A coolant pump hangs from a flat plate that covers the opening in a tank top. The plate comes in two halves that meet on a line through the pump column's axis. This is the half on the riser's side.

Datum: the column's axis; x runs toward the riser, y across.
- Column: a 97 mm tube with a 3 mm fillet under its upper flange. Flanges of 146 mm above and 180 mm below are already on it.
- Two M8 screws clamp plate and column to the motor, at x 46, y ±46.
- Tank opening: ends at x 175, sides at y ±102.
- Tank threads: M8 at x 171.5, y ±109.
- Riser: 48.3 mm pipe, upright through the plate at x 130, y 0.
- Load: the pump's 34 kg. Coolant splashes from below.
- The other half must end up flush with this one.
- Yearly need: 3,000.

Both column flanges are larger than any hole that would still leave metal for the clamping screws, so this half goes on from the side and is butt welded to the other. It is a flat profile with round holes, which suits laser cutting from 4.76 mm S235, a steel that welds readily.

The half-round cut-out has a radius of 52 mm. Tube and fillet reach 48.5 + 3 = 51.5 mm, so the plate lies flat under the flange, and 8.5 mm of metal remains up to the screw holes.

The outline runs to x 185 and y ±122.5. It laps the tank by 10 mm at the end and 20.5 mm at the sides. Screw holes are 9 mm for M8. The riser hole is 52 mm, 1.8 mm clear all round the pipe.

The weakest line runs through the riser hole, where 81 mm of width is left. If this half alone carried 334 N across the 204 mm opening, the stress would be (334 x 204 / 4) / (81 x 4.76² / 6) = 56 MPa, against a yield of 235 MPa.

The model, in build123d:

```python
"""Long plate. Here x runs away from the riser, so the whole half lies at negative x."""

from build123d import *

DIAGONAL = 45  # the clamping screws lie on the diagonals
CLEAR = {4: 4.5, 5: 5.5, 6: 6.6, 8: 9}
PLATE_T = 4.76
PLATE_W = 245
PLATE_LONG = 185
PLATE_R = 5
PLATE_BORE, RISER_D, TANK_HOLE_EDGE = 104, 52, 13.5
FLANGE_PCD = 130
OUTLET_X = -130


def four(radius, z, start=DIAGONAL):
    return [Rot(0, 0, start + 90 * i) * Pos(radius, 0, z) for i in range(4)]


def plate_half(length):
    """The halves go on between the column's flanges and are butt welded into one plate, ground flush"""
    with BuildPart() as plate:
        with BuildSketch():
            RectangleRounded(2 * length, PLATE_W, PLATE_R)
            Circle(PLATE_BORE / 2, mode=Mode.SUBTRACT)
            with Locations(four(FLANGE_PCD / 2, 0)):
                Circle(CLEAR[8] / 2, mode=Mode.SUBTRACT)
            with GridLocations(2 * (length - TANK_HOLE_EDGE), PLATE_W - 2 * TANK_HOLE_EDGE, 2, 2):
                Circle(CLEAR[8] / 2, mode=Mode.SUBTRACT)
            split(bisect_by=Plane.YZ)
        extrude(amount=PLATE_T)
    return plate.part


with BuildPart() as plate:
    add(plate_half(PLATE_LONG), rotation=(0, 0, 180))
    with Locations((OUTLET_X, 0)):
        Hole(RISER_D / 2)

result = plate.part
```
